This piece closes a four-post stand and carries a robot whose 996 × 800 mm foot must rest flat. From its centre, the robot's eight M20 bolts stand at x ±120 and ±290, y ±374, and two locating pins with 12 mm shanks at x ±205, y +374; the post caps are centred at ±409 both ways, each with four M16 threads on a 92 mm square and up to 2 mm of shims, and cables hang through the middle within 270 mm of the centre. A crash twists the joint with 34 kN·m about the vertical; the stand is indoors, and 400 are needed a year.

Flatness decides this part. Welding would warp it, so it is a loose plate that is screwed to the posts.

It is plasma cut from 38.1 mm S235, 1,020 mm square, with a 640 mm hole that leaves the cables at least 50 mm. Only a 76 mm wide band under the rim of the robot's foot is faced, 2 mm deep. That leaves 36.1 mm for the M20 threads. At x ±510 the facing runs out over the plate's edges for 680 mm, and their 1.5 mm chamfer is cut afterwards. A band that stopped at its 76 mm would end 2 mm short of these edges, and the chamfer would thin what stands there to a ridge 2 mm high and 0.5 mm wide at the top, which a straying plasma flank turns into a sharp sliver.

The sixteen M16 heads sit in 19 mm deep counterbores, because the inner ones lie under the robot. 19.1 mm of plate stays beneath each head. The crash asks about 34 / (16 × 0.58) = 3.7 kN of each screw, which friction carries.

Two reamed holes take the pins. Four M10 threads lift the plate and hold it on the mill. The cut edges get a 1.5 mm chamfer, as a plasma flank strays too far for a smaller one.

CAD program (CadQuery, mm):

```python
"""Pedestal top."""

import cadquery as cq

LEAD = 0.8
ROUGH_BREAK = 1.5
POST_AT = 409
TOP_SIDE = 1020
TOP_THICK = 38.1
TOP_HOLE = 640
TOP_FACED, TOP_SEAT_WIDE = 2, 76  # the base's seat is milled flat, and left bare
TOP_SEAT_Z = TOP_THICK - TOP_FACED
TOP_EYES = [(x, y) for x in (-300, 300) for y in (-220, 220)]  # M10, to lift the bare plate and to hold it on the mill
POST_SCREWS = (92, 92)
POST_SCREW_CLEAR = 17.5
POST_SCREW_SUNK = (26, 19)
BASE_FOOT = (498, 400)
BASE_CORNER = (120, 70)
BASE_BOLTS = [(x, y) for y in (-374, 374) for x in (-290, -120, 120, 290)]
BASE_PINS = [(-205, 374), (205, 374)]
LOCATOR_SHANK = (12, 12)


def grid(at, size):
    return [(at[0] + i * size[0] / 2, at[1] + j * size[1] / 2) for i, j in ((-1, -1), (1, -1), (1, 1), (-1, 1))]


def base_plan(half):
    (x, y), (cx, cy) = half, BASE_CORNER
    return [(x - cx, -y), (x, cy - y), (x, y - cy), (x - cx, y), (cx - x, y), (-x, y - cy), (-x, cy - y), (cx - x, -y)]


TOP_SEAT = base_plan([half + 10 for half in BASE_FOOT])
# At both ends of X the facing runs out over the plate's edge, which is chamfered afterwards; a section (x, z)
TOP_RUN_OUT = [(TOP_SIDE / 2 + x, TOP_SEAT_Z + z) for x, z in ((-TOP_SEAT_WIDE / 2, 0), (-ROUGH_BREAK, 0), (1, -ROUGH_BREAK - 1), (1, TOP_FACED + 1), (-TOP_SEAT_WIDE / 2, TOP_FACED + 1))]
TOP_SCREWS = [p for at in grid((0, 0), (2 * POST_AT, 2 * POST_AT)) for p in grid(at, POST_SCREWS)]
OUTER_SCREWS = [p for p in TOP_SCREWS if max(map(abs, p)) > POST_AT]
INNER_SCREWS = [p for p in TOP_SCREWS if max(map(abs, p)) < POST_AT]  # the inner four lie under the base

plate = (
    cq.Workplane("XY")
    .rect(TOP_SIDE, TOP_SIDE)
    .extrude(TOP_THICK)
    .edges("|Z")
    .fillet(20)
    .cut(cq.Workplane("XY").circle(TOP_HOLE / 2).extrude(TOP_THICK))
    .faces("|Z")
    .edges()
    .chamfer(ROUGH_BREAK)
)

seat_plane = cq.Plane(origin=(0, 0, TOP_SEAT_Z))
island = (
    cq.Workplane(seat_plane)
    .polyline(TOP_SEAT)
    .close()
    .offset2D(-TOP_SEAT_WIDE)
    .extrude(TOP_FACED)
    .edges("|Z")
    .fillet(3)
)
seat = (
    cq.Workplane(seat_plane)
    .polyline(TOP_SEAT)
    .close()
    .extrude(TOP_FACED)
    .edges("|Z")
    .fillet(TOP_SEAT_WIDE + 3)
    .cut(island)
)
run_out = cq.Workplane("XZ").polyline(TOP_RUN_OUT).close().extrude(TOP_SEAT[2][1], both=True)  # as far as the seat's corners

result = (
    plate.cut(seat)
    .cut(run_out)
    .cut(run_out.mirror("YZ"))
    .copyWorkplane(cq.Workplane("XY", origin=(0, 0, TOP_THICK)))
    # post screws and their counterbores
    .pushPoints(TOP_SCREWS)
    .hole(POST_SCREW_CLEAR)
    .pushPoints(INNER_SCREWS)
    .hole(POST_SCREW_SUNK[0], POST_SCREW_SUNK[1])
    .pushPoints(OUTER_SCREWS)
    .cskHole(POST_SCREW_SUNK[0], POST_SCREW_SUNK[0] + 2 * LEAD, 90, depth=POST_SCREW_SUNK[1])
    # eye bolt threads
    .pushPoints(TOP_EYES)
    .hole(10)
    # base threads
    .pushPoints(BASE_BOLTS)
    .hole(20)
    # locating holes
    .pushPoints(BASE_PINS)
    .hole(LOCATOR_SHANK[0] - 0.03)
)
```
